- Holds an air filter canister above the housing that joins a motor to its compressor. The whole set shakes on rubber mounts, and the filter has to move with it.
- Datum: the middle of a flat pad on top of the housing, 72 along the shaft and 40 across. It has two M8 threads, 44 apart along the shaft.
- The canister's foot is a flat pad of 74 × 36, facing down, 130 above the datum and 50 toward the front. It has two M8 threads at the same 44 spacing.
- The canister is Ø220, with its axis 120 above its foot. It is fitted after the bracket.
- Load: 3 kg with its element; take five times that for shaking.
- Warm air inside an enclosure; 600 needed a year.

The two pads are parallel, 130 apart in height and 50 apart sideways, which a Z-shaped bracket joins with two folds. Each flange has open space on its bolts' side: the lower bolts go in from above before the filter is there, the upper ones from below.

The web stands midway between the two bolt lines. That keeps the lever to 25 mm on both sides and makes the bracket the same either way up, so either flange can go below.

It is 6 mm S235, laser cut, folded and powder coated. Five times the filter's weight, acting sideways at the canister's axis, puts 147 N × 250 / (80 × 6²/6) = 77 MPa on the foot of the web. Toward the rear it bends the lower flange most, at the bolts that hold it down, where the holes leave 62 of the width: 147 N × 250 / (62 × 6²/6) = 99 MPa. S235 yields at 235, but shaking repeats, and this steel stands only about 180 of reversed bending, less beside a hole. So a 4 mm plate, with 222 MPa at the same place, would be too weak, by a quarter or more. The margin that 6 mm gives has to be proved by a shake test. The 80 width covers both pads and leaves 13.5 of plate beside each Ø9 hole.

CAD program (build123d, mm):

```python
"""Filter bracket."""

from math import radians, sin, tan
from build123d import *

Z = Vector(0, 0, 1)
CUT = Mode.SUBTRACT
SIDES = (-1, 1)
CLEAR = {3: 3.4, 4: 4.5, 5: 5.5, 6: 6.6, 8: 9, 10: 11, 12: 13.5, 16: 17.5}
SUCTION = Vector(180, -50, 122)
BELL_PAD, BRACKET_BOLTS, BRACKET_T = Vector(435, 0, 165), 44, 6
VALVE_H = 183
VALVE_COVER_T = 14
NECK_L, ELBOW_R, ELBOW_REACH = 30, 66, 100
FILTER_FOOT = 120
FILTER_AT = SUCTION + Vector(ELBOW_REACH, 0, VALVE_H + VALVE_COVER_T + NECK_L + ELBOW_R)


def route(points, radii, close=False):
    """Straight runs through the points, with an arc of the given radius at each corner; a negative one is a chamfer."""
    points, ends, edges = [Vector(p) for p in points], [], []
    for k, (p, r) in enumerate(zip(points, radii)):
        if r:
            a, b = (points[k - 1] - p).normalized(), (points[(k + 1) % len(points)] - p).normalized()
            half = radians(a.get_angle(b)) / 2
            arc = (p + a * (r / tan(half)), p + (a + b).normalized() * (r / sin(half) - r), p + b * (r / tan(half)))
            ends.append(arc if r > 0 else (p - a * r, p - b * r))
        else:
            ends.append((p,))
    for here, onward in zip(ends, ends[1:] + ends[:1] * close):
        if len(here) > 1:
            edges.append(Edge.make_three_point_arc(*here) if len(here) == 3 else Edge.make_line(*here))
        if (onward[0] - here[-1]).length > 1e-6:
            edges.append(Edge.make_line(here[-1], onward[0]))
    return Wire(edges)


def outline(points):
    """A sketch through (u, v) or (u, v, corner radius)."""
    face = Face(route([p[:2] for p in points], [p[2] if len(p) > 2 else 0 for p in points], close=True))
    return face if face.normal_at().Z > 0 else -face


def disc(d, at=(0, 0)):
    return Face(Wire.make_circle(d / 2, Plane((*at, 0))))


def strip(points, t, r=None):
    """The section of a bent sheet that lies to the right of the line. Inside radii are r, t, or a point's third number."""
    line = [Vector(p[:2]) for p in points]
    ways = [(b - a).normalized() for a, b in zip(line, line[1:])]
    near, far = [], []
    for p, given, a, b in zip(line, points, ways[:1] + ways, ways + ways[-1:]):
        inside, turn = given[2] if len(given) > 2 else r or t, a.cross(b).Z
        radii = (0, 0) if abs(turn) < 1e-9 else (inside, inside + t) if turn > 0 else (inside + t, inside)
        q = p + (a + b).cross(Z) * (t / (1 + a.dot(b)))
        near.append((p.X, p.Y, radii[0]))
        far.append((q.X, q.Y, radii[1]))
    return outline(near + far[::-1])


def prism(sketches, start, end, on=Plane.XY, mode=Mode.ADD, taper=0):
    """Extrudes a sketch, or several, from start to end along the plane's normal."""
    faces = [on.offset(start) * s for s in (sketches if isinstance(sketches, list) else [sketches])]
    extrude(Sketch(faces), abs(end - start), dir=on.z_dir * (1 if end > start else -1), taper=taper, mode=mode)


def holes(d, spots, start, end, on=Plane.XY):
    prism([disc(d, s) for s in spots], start, end, on, CUT)


SIDE = Plane.YZ
BRACKET_HOLES = [(BRACKET_BOLTS / 2 * s, 0) for s in SIDES]

high, web = FILTER_AT.Z - FILTER_FOOT - BELL_PAD.Z, FILTER_AT.Y / 2 - BRACKET_T / 2
with BuildPart() as bracket:
    prism(strip([(20, 0), (web, 0), (web, high - BRACKET_T), (FILTER_AT.Y - 20, high - BRACKET_T)], BRACKET_T), -40, 40, SIDE)
    holes(CLEAR[8], BRACKET_HOLES, 0, BRACKET_T)
    holes(CLEAR[8], [(x, FILTER_AT.Y) for x, _ in BRACKET_HOLES], high - BRACKET_T, high)

result = bracket.part
```
